Two of the four rotors on our indoor drone turn anticlockwise, seen from above, and this is their propeller: 400,000 a year. It must lift 5.5 g in hover at about 22,500 rpm and some 9 g at 29,000 rpm, where the motor gives 0.42 mN m.

Take the top face of the motor can, 6 mm across, as datum. A plain 0.8 mm steel shaft stands 4.7 mm out of it. The struts' tops lie 1 mm below it. The duct around the propeller has a bore of 16.2 mm radius, and its crest is 3.5 mm above the datum.

Children must be able to pull a damaged propeller off by hand and push on a new one. The motor leaves its seat at about 30 N, so the propeller has to come off well before that. Our moulder cannot fill blades that are thinner than 0.6 mm at their thickest.

Polyamide 6 fills thin blades and is tough enough for knocks, so I injection mould the propeller in it. The diameter is 31 mm, which leaves at least 0.7 mm to the bore. Four blades give area in so small a disc. Their angle falls from 30° near the hub to about 16° at the tip, because the tip moves faster. The trailing edge is straight and the leading edge bowed. At their thickest the blades measure 0.7 mm at the hub and 0.64 mm at the tip, just above the moulder's limit.

The hub is a hollow dome round a 2.3 mm boss. Three flat lands guide the shaft, and over its last 1.4 mm they are 0.03 mm tight, for a pull-off force that I estimate at 15 N, to be tested. A shoulder stops the shaft so that the hub stays 0.4 mm above the can. A 0.3 mm vent lets the air out.

The model, in CadQuery:

```python
"""Propeller CCW. Its z = 0 is the hub's underside, 0.4 mm above the top face of the motor can.
MOTOR_Z and PROP_Z are the heights of the motor's lower end and of the hub's underside above the ground on which the drone stands."""

from math import radians, tan
import cadquery as cq

DRAFT = 1
MOTOR_L = 15
MOTOR_Z = 3
CUP_LEAD_IN = 0.3
PROP_R, PROP_Z, BLADES = 15.5, 18.4, 4
HUB_R, HUB_SKIRT, HUB_H, HUB_WALL = 3.45, 3, 5.6, 0.75
BOSS_R, BOSS_Z, EYELET_D, EYELET_DEPTH = 1.15, 0.2, 1.2, 0.7
SHAFT_D, HUB_BORE, VENT_D = 0.8, 0.9, 0.3
LAND_PLAY, LAND_CRUSH, LAND_GRIP_L = 0.01, 0.03, 1.4    # it pulls off at about 15 N, half of what holds the motor
TRAIL, BLADE_Z, CAMBER = -1.55, 1.5, 0.05           # the trailing edge is straight
BLADE_EDGE = 0.26
BLADE_ROWS = [(1.9, 1.9, 34, 0.85), (3.5, 2.95, 30, 0.8), (5.5, 3.75, 27, 0.76), (7.5, 3.95, 25, 0.73), (10, 3.6, 22, 0.71), (13, 2.7, 19, 0.69), (16, 1.75, 16, 0.66)]
SHAFT_OUT = 4.7


def lean(height, angle):
    return abs(height) * tan(radians(angle))


def blade_point(row, share, lift=0):
    """A point of a blade's section: share 0 is the trailing edge, 1 the leading edge; lift is taken from the camber line."""
    _, lead, angle, _ = row
    chord = lead - TRAIL
    return TRAIL + share * chord, BLADE_Z + (share - 0.5) * chord * tan(radians(angle)) + 4 * share * (1 - share) * CAMBER * chord + lift


def hub_room():
    """The hollow under the dome, round the shaft's boss."""
    skirt, crown = HUB_R - HUB_WALL, HUB_H - HUB_WALL - 0.35
    knee = (skirt - lean(HUB_SKIRT, DRAFT), HUB_SKIRT)
    root = (BOSS_R + lean(crown, DRAFT), crown)
    return (
        cq.Workplane("XZ")
        .moveTo(*root)
        .lineTo(BOSS_R, BOSS_Z)
        .lineTo(0, BOSS_Z)
        .lineTo(0, 0)
        .lineTo(skirt, 0)
        .lineTo(*knee)
        .radiusArc(root, -skirt + 0.5)
        .close()
        .revolve(360, (0, 0), (0, 1))
    )


def hub_bore():
    """For the 0.8 mm motor shaft: three flat lands guide it and are crushed on its end, which stops on a shoulder that keeps the hub off the can."""
    shoulder = MOTOR_Z + MOTOR_L + SHAFT_OUT - PROP_Z
    grip = shoulder - LAND_GRIP_L
    sections = [
        cq.Workplane("XY", origin=(0, 0, z)).polygon(3, 4 * (SHAFT_D / 2 + play)).val()
        for z, play in ((BOSS_Z, LAND_PLAY), (grip - CUP_LEAD_IN, LAND_PLAY), (grip, -LAND_CRUSH), (shoulder, -LAND_CRUSH))
    ]
    lead_in = cq.Solid.makeCone(HUB_BORE / 2 + 0.1, VENT_D / 2, 2 * CUP_LEAD_IN, cq.Vector(0, 0, BOSS_Z))
    vent = cq.Workplane("XY", origin=(0, 0, BOSS_Z)).circle(VENT_D / 2).extrude(HUB_H - EYELET_DEPTH - BOSS_Z)
    return (
        cq.Workplane(obj=cq.Solid.makeLoft(sections, True))
        .intersect(cq.Workplane("XY").circle(HUB_BORE / 2).extrude(HUB_H))
        .union(cq.Workplane(obj=lead_in))
        .union(vent)
    )


def make_propeller_ccw():
    sections = [
        cq.Workplane("YZ", origin=(row[0], 0, 0))
        .moveTo(*blade_point(row, 0, BLADE_EDGE / 2))
        .threePointArc(blade_point(row, 0.55, row[3] / 2), blade_point(row, 1, BLADE_EDGE / 2))
        .lineTo(*blade_point(row, 1, -BLADE_EDGE / 2))
        .threePointArc(blade_point(row, 0.55, -row[3] / 2), blade_point(row, 0, -BLADE_EDGE / 2))
        .close()
        .val()
        for row in BLADE_ROWS
    ]
    disc = cq.Workplane("XY").cylinder(2 * HUB_H, PROP_R).rotate((0, 0, 0), (0, 0, 1), 180)
    blade = cq.Workplane(obj=cq.Solid.makeLoft(sections)).intersect(disc)

    propeller = (
        cq.Workplane("XZ")
        .moveTo(EYELET_D / 2, HUB_H)
        .lineTo(EYELET_D / 2 - 0.05, HUB_H - EYELET_DEPTH)
        .lineTo(0, HUB_H - EYELET_DEPTH)
        .lineTo(0, 0)
        .lineTo(HUB_R, 0)
        .lineTo(HUB_R, HUB_SKIRT)
        .radiusArc((EYELET_D / 2, HUB_H), -0.85 * HUB_R)
        .close()
        .revolve(360, (0, 0), (0, 1))
    )
    for i in range(BLADES):
        propeller = propeller.union(blade.rotate((0, 0, 0), (0, 0, 1), i * 360 / BLADES))
    return propeller.cut(hub_room()).cut(hub_bore())


result = make_propeller_ccw()
```
